The lower link of a robot arm is a box tube, 70 by 40 mm with 3 mm walls, that begins 60 mm from the shoulder axis; two of these parts join it to the shoulder. Zero is that axis at the link's mid-plane. A drive barrel bolts on at each side, 20 mm from the mid-plane, with a 49.98 mm pilot 6 mm long and six M5 screws on a 58 mm circle that reach 10 mm in. Between the barrels a chain 18.6 mm wide runs round a wheel, out to 28.2 mm radius, and on into the tube. It must be possible to feed a new chain in from behind with the barrels in place, and to close that opening against rain. The tube has M5 clearance holes 75 and 98 mm from the axis, 20 mm above and below centre. The barrels bring up to 195 N·m and, shared between them, the chain's pull of 9.5 kN; the arm's cylinder adds 5.7 kN. 60 are needed a year.

A cutter cannot reach a closed chain room, so the hub is split at its mid-plane. Each half is milled from a 6061-T6 block in three set-ups. The halves are identical: each has one M5 clearance hole and, opposite it, one M5 thread, so two of them face to face bolt each other together.

Each half has a room 10 mm deep and 33 mm in radius, which leaves 0.7 mm beside the chain and nearly 5 mm outside it. The back is cut flat 36 mm from the axis. There the halves form a mouth 38 by 20 mm for the chain, with M3 threads round it for a cover.

The outer wall is 10 mm thick and holds the barrel's pilot and full M5 threads. At peak each of the six screws sees 195 / (6 × 0.029) = 1.1 kN. A tongue 6.9 mm thick runs 50 mm into the tube and is tapped for its four screws.

CAD program (CadQuery, mm):

```python
"""Hub half. Two of them, face to face, close the lower end of the link."""

import math
import cadquery as cq

PITCH = {3: 0.5, 5: 0.8}
CLEAR = {5: 5.5}
CAP_BORE = {5: 9}
LEAD_IN = 0.5


def polar(r, degrees, x=0, y=0):
    return x + r * math.cos(math.radians(degrees)), y + r * math.sin(math.radians(degrees))


def grid(xs, ys):
    return [(x, y) for x in xs for y in ys]


link_w, link_h, link_wall, link_end = 40, 70, 3, 60
hub_r = 46
hub_tongue = 110
chain_room = 10
hub_joint = (0, 39.5)
hub_back = 36
hub_mouth = 38
hub_cover_screws = grid((-24, 24), (-13,))
link_screws = grid((75, 98), (-20, 20))

link_half, tongue_z, tongue_half = link_w / 2, link_w / 2 - link_wall - 0.1, link_h / 2 - link_wall - 0.1


def tap(body, plane, points, size, depth):
    """A blind thread, with its core hole two pitches deeper."""
    return (
        body.copyWorkplane(cq.Workplane(plane))
        .pushPoints(points)
        .cboreHole(size - PITCH[size], size, depth, depth + 2 * PITCH[size])
    )


# Round hub, with straight flanks to the corners of the link
flank = math.degrees(math.atan2(link_h / 2, link_end) + math.acos(hub_r / math.hypot(link_end, link_h / 2)))
body = (
    cq.Workplane("XY")
    .moveTo(link_end, -link_h / 2)
    .lineTo(link_end, link_h / 2)
    .lineTo(*polar(hub_r, flank))
    .threePointArc((-hub_r, 0), polar(hub_r, -flank))
    .close()
    .extrude(link_half)
)
back = (
    cq.Workplane("XY")
    .box(hub_r - hub_back, 2 * hub_r, link_half, centered=(False, True, False))
    .translate((-hub_r, 0, 0))
)
body = body.cut(back)

# Tongue that enters the tube
tongue = (
    cq.Workplane("XY", origin=(link_end, 0, chain_room))
    .box(hub_tongue - link_end, 2 * tongue_half, tongue_z - chain_room, centered=(False, True, False))
    .edges("|Z and >X")
    .fillet(5)
)
# Reliefs let the tube's end come up to the shoulder
relief_y = (tongue_half + link_h) / 2
reliefs = (
    cq.Workplane("XY", origin=(0, 0, chain_room))
    .pushPoints([(link_end + 3.5, -relief_y), (link_end + 3.5, relief_y)])
    .slot2D(link_h - tongue_half + 7, 7, 90)
    .extrude(tongue_z - chain_room)
)
body = body.union(tongue).cut(reliefs)

# Room for the chain, and its mouth at the back
side = math.degrees(math.acos((33 - 29.5) / hub_tongue))
chain = (
    cq.Workplane("XY")
    .moveTo(*polar(33, -side))
    .lineTo(*polar(29.5, -side, hub_tongue))
    .lineTo(*polar(29.5, side, hub_tongue))
    .lineTo(*polar(33, side))
    .threePointArc((-33, 0), polar(33, -side))
    .close()
    .extrude(chain_room)
)
mouth = (
    cq.Workplane("XY")
    .box(hub_r, hub_mouth, chain_room, centered=(False, True, False))
    .translate((-hub_r, 0, 0))
)
body = body.cut(chain).cut(mouth)

# Cover screws
hub_face = cq.Plane(origin=(-hub_back, 0, 0), xDir=(0, 1, 0), normal=(-1, 0, 0))
body = tap(body, hub_face, hub_cover_screws, 3, 6)

# Bored seat with its lead-in
bore = cq.Workplane("XY", origin=(0, 0, chain_room)).circle(50 / 2).extrude(link_half - chain_room)
body = (
    body.cut(bore)
    .edges(cq.selectors.NearestToPointSelector((0, 0, link_half)))
    .chamfer(LEAD_IN)
)

# Screw holes from the top
body = (
    body.copyWorkplane(cq.Workplane("XY", origin=(0, 0, link_half)))
    .polarArray(58 / 2, 30, 360, 6)
    .hole(5)
    .pushPoints(link_screws)
    .hole(5)
    .pushPoints([hub_joint])
    .cboreHole(CLEAR[5], CAP_BORE[5], 6)
)

# Seen from below, y counts toward -Y, which puts the thread opposite the clearance hole
under = cq.Plane(origin=(0, 0, 0), xDir=(1, 0, 0), normal=(0, 0, -1))
body = tap(body, under, [hub_joint], 5, 13)

result = body
```
